A screw-in thermostat guards the top oil of a sealed transformer tank, and must come out for replacement without opening the tank. Design the part that holds it. Heights are from the cover's upper face. The steel cover is 8 mm thick with a hole of 18.4 mm. The oil's surface lies at -58 mm, and the core's top at -154 mm. The thermostat has an M16 x 1.5 thread 10 mm long and a stem of 8 mm that reaches 100 mm below its seat. Tank pressure is up to 30 kPa either way, and oil up to 95 °C. Yearly need: 300.

A closed pocket keeps the oil in while the thermostat is out. It is turned from one piece of mild steel, so no joint lies under oil, and it is welded to the cover.

The head is 30 mm across and overlaps the 18.4 mm hole by 5.8 mm all round, which gives the weld a seat. It stands 18 mm high and takes 12 mm of M16 x 1.5 thread, with 4.5 mm of core hole below it for the tap.

From a seat at +18 the thermostat's tip reaches -82, which is 24 mm under the oil. The 18 mm stem goes down to -98, and its 9 mm bore ends at -89.5, so the tip has 7.5 mm to spare. The bore leaves 0.5 mm round the sensor, for a quick response, and a wall of 4.5 mm, ample for 30 kPa. The stem is turned first, then held while the head is drilled and tapped.

The part in CadQuery (millimetres):

```python
"""Thermometer well. Shut at its foot, so that the oil switch comes out without opening the tank. Origin: on the cover."""

import cadquery as cq

FINE_PITCH = 1.5
PORT_H = 18
WELL_D = 18
WELL_L = 98
WELL_HEAD_D = 30
WELL_BORE = 9
WELL_THREAD, WELL_THREAD_L, WELL_FLOOR = 16, 12, 4
EDGE = 1  # chamfer of turned ends

result = (
    cq.Workplane("XY")
    .circle(WELL_HEAD_D / 2)
    .extrude(PORT_H)
    .faces("<Z")
    .workplane()
    .circle(WELL_D / 2)
    .extrude(WELL_L)
    .faces("<Z")
    .edges()
    .chamfer(EDGE)
    .faces(">Z")
    .workplane()
    .hole(WELL_BORE, PORT_H + WELL_L - WELL_FLOOR - WELL_BORE / 2)
    .faces(">Z")
    .workplane()
    .hole(WELL_THREAD - FINE_PITCH, WELL_THREAD_L + 3 * FINE_PITCH)
    .faces(">Z")
    .workplane()
    .hole(WELL_THREAD, WELL_THREAD_L)  # M16 x 1.5
)
```
